Bowls stand on this piece while the machine fills and weighs them. Drips must fall through it into the tray below, so that the bowl's foot stays dry.

Measure from the tray's centre and the upper face of its floor. The floor is flat out to 90 mm radius, then a bend of 4 mm inside radius leads into a wall at 45°. The wall's straight line would meet the floor at 91.7 mm radius, and the rim, 7.6 mm up, at 99.3 mm. The piece rests loose on the tray, and staff lift both out for washing. It should lie below the rim, so that the tray catches what runs off. Bowls weigh up to 3 kg when full, with a foot under 140 mm across. Its own weight counts on the scale, so keep it light. It sees soy sauce, vinegar, salt and hot water. 500 a year.

A flat disc of 1.2 mm 304, 186 mm across, is light and quick to wash, and the laser cuts all its slots without a tool. The slots are 4.5 mm wide with 3 mm bars between them. Cross bars every 42 mm tie the long bars together, and the outer 5 mm is left whole.

Four 3.1 mm holes on an 82 mm radius take 3 x 4 mm round-head rivets as feet, with their heads on top. They are welded to the sheet, which would otherwise slide down their shanks onto the tray. They hold the top 4 mm above the tray's floor, 3.6 mm below the rim. The slots stop short of them, so each foot has solid sheet around it. The rivet heads stand outside a 158 mm circle, so a 140 mm foot sits flat between them.

At that height the tray's sloping wall leaves about 1.5 mm round the edge, which centres the grate. If a heavy bowl bends it, it comes to rest on the tray 2.8 mm below.

The model, in FreeCAD:

```python
"""Grate. The origin is at the centre of its upper face, 4 mm above the tray's floor."""

import math
import FreeCAD as App
import Part
from FreeCAD import Vector

SKIN = 1.2
GRATE_D = 186
GRATE_PITCH = 7.5
GRATE_SLOT = 4.5
GRATE_ROW = 42
GRATE_FEET_R = 82


def ring_of(r, count, start=0):
    angles = [math.radians(start + 360 * k / count) for k in range(count)]
    return [(r * math.cos(a), r * math.sin(a)) for a in angles]


def slot(x, low, high):
    r = GRATE_SLOT / 2
    a, b = Vector(x + r, low + r, -SKIN), Vector(x + r, high - r, -SKIN)
    c, d = Vector(x - r, high - r, -SKIN), Vector(x - r, low + r, -SKIN)
    outline = Part.Wire([
        Part.LineSegment(a, b).toShape(),
        Part.Arc(b, Vector(x, high, -SKIN), c).toShape(),
        Part.LineSegment(c, d).toShape(),
        Part.Arc(d, Vector(x, low, -SKIN), a).toShape(),
    ])
    return Part.Face(outline).extrude(Vector(0, 0, SKIN))


reach, feet = GRATE_D / 2 - 5, ring_of(GRATE_FEET_R, 4, 45)
cuts = []
for column in range(-11, 12):
    x = column * GRATE_PITCH
    room = (reach**2 - (abs(x) + GRATE_SLOT / 2) ** 2) ** 0.5
    if abs(abs(x) - feet[0][0]) < 6:
        room = feet[0][1] - 5
    for row in range(-2, 3):
        low, high = max((row - 0.5) * GRATE_ROW + 1.5, -room), min((row + 0.5) * GRATE_ROW - 1.5, room)
        if high - low > 8:
            cuts.append(slot(x, low, high))
for x, y in feet:
    cuts.append(Part.makeCylinder(3.1 / 2, SKIN, Vector(x, y, -SKIN)))

grate = Part.makeCylinder(GRATE_D / 2, SKIN, Vector(0, 0, -SKIN)).cut(cuts)

result = grate
Part.show(result)
```
